Each end of a wire saw's spindle needs a hub that carries a 500 mm drive wheel at 1,000 rpm, with 230 Nm of peak torque and a 2,260 N radial wire pull 11 mm outward of the wheel's seating face. From that face, the spindle's 40.05 mm end runs from a shoulder 34 mm behind to 18 mm in front, with a 12 x 8 mm key and, 24 mm behind, a 6 mm hole 90° to each side of the key for a positive lock; the wheel has an 80 mm centre hole, a boss 18 mm thick and six M10 bolts on a 108 mm circle. At one end a bearing cap stands 37 mm behind the face, slurry reaches everything, and 400 hubs are needed a year.

A loose hub would fret and let the wheel go, so it has a plain 40 mm bore and is shrunk on by 0.05 mm. It is turned from C45, drilled and tapped on the mill, and the keyway is broached.

- The bore is 52 mm long, from the shoulder to the spindle's end. The wire's plane falls within it, so the wheel does not overhang its seat.
- The key carries 230 / 0.02 = 11,500 N. On about 44 x 3 mm of flank that is 87 MPa.
- Three M8 holes lie 24 mm behind the face. One screw presses on the key, and two dog points enter the spindle's holes.
- The 136 mm flange is 14 mm thick, to give the six M10 bolts their thread.
- A 79.9 mm pilot centres the wheel over its full 18 mm boss.

The hub's back stays 3 mm clear of the bearing cap.

The part in build123d (millimetres):

```python
"""Wheel hub."""

from math import cos, radians, sin
from build123d import *

KEY_12 = (12, 8, 5, 3.3)
BOSS_TOP = 18
HUB_BOLTS, HUB_PCD, HUB_PILOT, HUB_BORE = 6, 108, 80, 40
HUB_FLANGE = (136, 14)
HUB_BOSS = (70, 20)
HUB_BACK = -HUB_FLANGE[1] - HUB_BOSS[1]
SET_SCREW_IN = 10
NEAR = (0, -1, 0)
FAR = (0, 1, 0)
UP = (0, 0, 1)
REAR = (1, 0, 0)
ON_BASE = (Align.CENTER, Align.CENTER, Align.MIN)


def at(x, y, z, way=UP, turn=0):
    """A place whose z axis points that way."""
    return Location(Plane((x, y, z), x_dir=(0, way[0], 0) if way[0] else (1, 0, 0), z_dir=way)) * Rot(0, 0, turn)


def polar(r, angle):
    return r * cos(radians(angle)), r * sin(radians(angle))


def bolt_circle(d, count, start=0):
    return [polar(d / 2, start + 360 * k / count) for k in range(count)]


def outline(points, plane=Plane.XY):
    """A polygon; a corner (x, y, r) is rounded."""
    with BuildSketch(plane) as sketch:
        Polygon(*[p[:2] for p in points], align=None)
        for x, y, r in [p for p in points if len(p) == 3]:
            fillet(sketch.vertices().sort_by_distance((x, y, 0))[0], r)
    return sketch.sketch


def half_section(points):
    """The half section (r, z) of a round piece."""
    return outline(points, Plane.XZ)


def stepped(start, steps, edge=0.5, inside=False):
    """The contour (r, z) of diameters (d, up to z), with each outer corner chamfered; for a bore it runs back."""
    points, sign = [], -1 if inside else 1
    for k, (d, end) in enumerate(steps):
        r, begin = d / 2, steps[k - 1][1] if k else start
        lead, trail = (not 0 <= j < len(steps) or sign * (d - steps[j][0]) > 3 * edge for j in (k - 1, k + 1))
        points += [(r - sign * edge, begin), (r, begin + edge)] if lead else [(r, begin)]
        points += [(r, end - edge), (r - sign * edge, end)] if trail else [(r, end)]
    return points[::sign]


def turned(start, steps, bore=None, edge=0.5):
    """The half section of a stepped shaft or sleeve."""
    return half_section(stepped(start, steps, edge) + (stepped(start, bore, edge, True) if bore else [(0, steps[-1][1]), (0, start)]))


def hub_keyway(key, d):
    """The room that a broach cuts through a hub along z, on its +x side."""
    with BuildPart() as room:
        Box(d / 2 + key[3], key[0], 300, align=(Align.MIN, Align.CENTER, Align.CENTER))
    return room.part


HUB_SCREW_Z = HUB_BACK + SET_SCREW_IN
HUB_HOLES = bolt_circle(HUB_PCD, HUB_BOLTS, 30)

with BuildPart() as hub:
    revolve(turned(HUB_BACK, [(HUB_BOSS[0], -HUB_FLANGE[1]), (HUB_FLANGE[0], 0), (HUB_PILOT - 0.1, BOSS_TOP)], [(HUB_BORE, BOSS_TOP)]))
    with Locations(*HUB_HOLES):
        Hole(10 / 2)
    add(hub_keyway(KEY_12, HUB_BORE), mode=Mode.SUBTRACT)
    with Locations(*[at(0, 0, HUB_SCREW_Z, way) for way in (REAR, FAR, NEAR)]):  # a set screw on the key, and a dog to each side of it
        Cylinder(8 / 2, HUB_BOSS[0] / 2, align=ON_BASE, mode=Mode.SUBTRACT)

result = hub.part
```
